In our oil-filled transformer the inner high-voltage winding is 29 mm shorter at each end than the paper barrier inside it. Design the filler for that margin, to pass clamping force to the winding and insulate its end.

Take the coil's axis as datum. The winding is a rounded rectangle, 200 x 343 mm inside with 48.5 mm corners, and 16.5 mm thick. Across its short sides there are 12 mm oil ducts inside and outside it, which must stay open. Four leads rise from one short side, between 48.5 mm left and 17.5 mm right of the axis.

Four blocks press on each coil end with 3 kN apiece, 85 to 155 mm sideways and 128 to 175 mm lengthwise from the axis. The low-voltage foil stops 15 mm below the barrier's edge, and the barrier is 6 mm thick. Line impulse is 95 kV. 400 transformers a year.

Two pieces at each end leave a gap for the leads, so each is a C that follows one long side of the winding and most of the corner at each end. Being symmetrical, the same piece serves left and right, top and bottom.

I choose laminated pressboard, which insulates under oil and stands the clamping. It is routed flat from board, as the shape is a plain outline of one height.

The height is 29 mm, which brings the winding's end level with the barrier, so the blocks press on it as well. The surface path from wire to foil is then 29 + 6 + 15 = 50 mm. The 16.5 mm width matches the winding and keeps the ducts open.

Each C stops 72 mm from the axis. That is 23.5 mm clear of the nearest lead, yet 13 mm short of where the blocks begin, so they never press on a cut end.

The model, in build123d:

```python
"""Inner end collar."""

from build123d import *

CUT = Mode.SUBTRACT
STRIP_W = 250
COIL_H = 520
HV_H = 462
DUCT = 5
HV_DUCT = 12
EYE_W, EYE_L, EYE_R = 153, STRIP_W + 2, 3
COIL_BUILD = {"former": (4, 0), "lv inner": (13.5, DUCT), "barrier inner": (6, DUCT), "hv inner": (16.5, HV_DUCT),
              "hv outer": (16.5, HV_DUCT), "barrier outer": (6, HV_DUCT), "lv outer": (13.5, DUCT), "wrap": (1.85, DUCT)}  # build, end duct under it
LAYER = {}  # inside width, length and corner radius, and build
for _k, (_name, (_build, _)) in enumerate(COIL_BUILD.items()):
    _rows = list(COIL_BUILD.values())
    _under, _ducts = sum(row[0] for row in _rows[:_k]), sum(row[1] for row in _rows[:_k + 1])
    LAYER[_name] = (EYE_W + 2 * _under, EYE_L + 2 * (_under + _ducts), _under + EYE_R + _ducts, _build)
END_COLLAR_H = (COIL_H - HV_H) / 2
END_COLLAR_GAP = 144


def rounded_tube(width, length, radius, build, height):
    with BuildPart() as tube:
        with BuildSketch():
            RectangleRounded(width + 2 * build, length + 2 * build, radius + build)
            RectangleRounded(width, length, radius, mode=CUT)
        extrude(amount=height / 2, both=True)
    return tube.part


layer = "hv inner"

with BuildPart() as collar:
    add(rounded_tube(*LAYER[layer], END_COLLAR_H))
    split(bisect_by=Plane.YZ.offset(END_COLLAR_GAP / 2))

result = collar.part
```
